Female half of the hand-tightened coupling between a drone's frame and a removable arm. Datum: x = 0 at the arm's root, outward positive, all on one axis; mm.

- Frame mount: bore 36.1, from x -40 to -26, in which the socket is bonded, with a 3 mm cross pin from above at x -34.
- Arm spigot: 32.9 diameter, nose at x -32, with an O-ring. Its flange, 38 x 2.5, seats at x 9. A 3.1 slot in it ends at x -20.5.
- Collar: M40 x 1.5 male, pressing on the flange. Two spring balls on radius 22 touch the socket's end face at x 20.
- Electrical jack: 18 diameter, passes the inner end with 0.5 float all round; two M3 screws on radius 12.5, at -15° and 195°.
- Three arms have clockwise rotors and three anticlockwise. Neither kind may enter the other's socket with its rotor upright, yet all sockets must be one part.
- Load: 53 N of lift, 629 out.
- Rain, frequent coupling. 300 a year.

Everything here lies on one axis, so the socket is turned from bar. Bore, floor, shoulder and thread are cut in one chucking, which keeps them true to each other. The alloy is 7075-T6, hard anodised against wear from repeated coupling.

The bore is 33 mm over a length of 45, and the long guide carries the arm's bending. The barrel has 1.5 mm of wall. At the key's hole it sees about 34.5 N m, or 27 MPa before local peaks. A 48 mm head gives room for the thread and for twelve dimples, in which the balls click.

A 3 mm pin pressed into the wall at x -22.5 is the key. The hole for the mount's pin goes through both sides of the barrel, so the same socket is fitted with its key up for one rotor hand and down for the other.

The 4 mm floor has a 19 mm opening, which gives the jack its float, and two M3 threads.

The part in CadQuery (millimetres):

```python
"""Arm socket."""

import math
import cadquery as cq

LEAD_IN = 0.5
SOCKET_D, SOCKET_END = 48, 20
SPIGOT_D = 33
PLUNGER_R = 22
BARREL_D, BARREL_END, SOCKET_FLOOR, SOCKET_HEAD, SHOULDER, SOCKET_PIN_X = 36, -40, -36, 5.5, 9, -34
THREAD_D = 40
RELIEF = 2.5
KEY_X = -22.5
PIN_D = 3
PIN_HOLE, PIN_SLOT = PIN_D - 0.02, PIN_D + 0.1  # undersize reamer; sliding
JACK_D = 18
JACK_FLOAT = 0.5
JACK_SCREW_R, JACK_SCREW_ANGLES = 12.5, (-15, 195)  # the jack fits one way round only
DIMPLES, DIMPLE_D = 12, 1.6


def polar(radius, angle):
    return radius * math.cos(math.radians(angle)), radius * math.sin(math.radians(angle))


JACK_HOLES = [polar(JACK_SCREW_R, angle) for angle in JACK_SCREW_ANGLES]
SOCKET_OUTSIDE = [(BARREL_D / 2 - LEAD_IN, BARREL_END), (BARREL_D / 2, BARREL_END + LEAD_IN), (BARREL_D / 2, SOCKET_HEAD), (SOCKET_D / 2 - LEAD_IN, SOCKET_HEAD),
                  (SOCKET_D / 2, SOCKET_HEAD + LEAD_IN), (SOCKET_D / 2, SOCKET_END - LEAD_IN), (SOCKET_D / 2 - LEAD_IN, SOCKET_END)]
SOCKET_INSIDE = [(THREAD_D / 2 + 0.2, SOCKET_END), (THREAD_D / 2, SOCKET_END - 0.2), (THREAD_D / 2, SHOULDER + RELIEF), (THREAD_D / 2 + 0.2, SHOULDER + RELIEF),
                 (THREAD_D / 2 + 0.2, SHOULDER), (SPIGOT_D / 2 + LEAD_IN, SHOULDER), (SPIGOT_D / 2, SHOULDER - 3 * LEAD_IN), (SPIGOT_D / 2, SOCKET_FLOOR),
                 (JACK_D / 2 + JACK_FLOAT, SOCKET_FLOOR), (JACK_D / 2 + JACK_FLOAT, BARREL_END)]

socket = (
    cq.Workplane("XY")
    .polyline([(x, r) for r, x in SOCKET_OUTSIDE + SOCKET_INSIDE])
    .close()
    .revolve(360, (0, 0, 0), (1, 0, 0))
)

jack_holes = (
    cq.Workplane("YZ", origin=(BARREL_END, 0, 0))
    .pushPoints(JACK_HOLES)
    .circle(3 / 2)
    .extrude(SOCKET_FLOOR - BARREL_END)
)
# the mount's pin holds the key above or below
pin_slot = cq.Workplane("XY").center(SOCKET_PIN_X, 0).circle(PIN_SLOT / 2).extrude(BARREL_D, both=True)
key_hole = cq.Workplane("XY").center(KEY_X, 0).circle(PIN_HOLE / 2).extrude(BARREL_D)

dimple = cq.Solid.makeCone(DIMPLE_D / 2, 0, DIMPLE_D / 2, cq.Vector(0, 0, 0), cq.Vector(0, 0, -1))
dimples = (
    cq.Workplane("YZ", origin=(SOCKET_END, 0, 0))
    .polarArray(PLUNGER_R, 0, 360, DIMPLES)
    .eachpoint(lambda loc: dimple.moved(loc), True)
)

result = socket.cut(jack_holes).cut(pin_slot).cut(key_hole).cut(dimples)
```
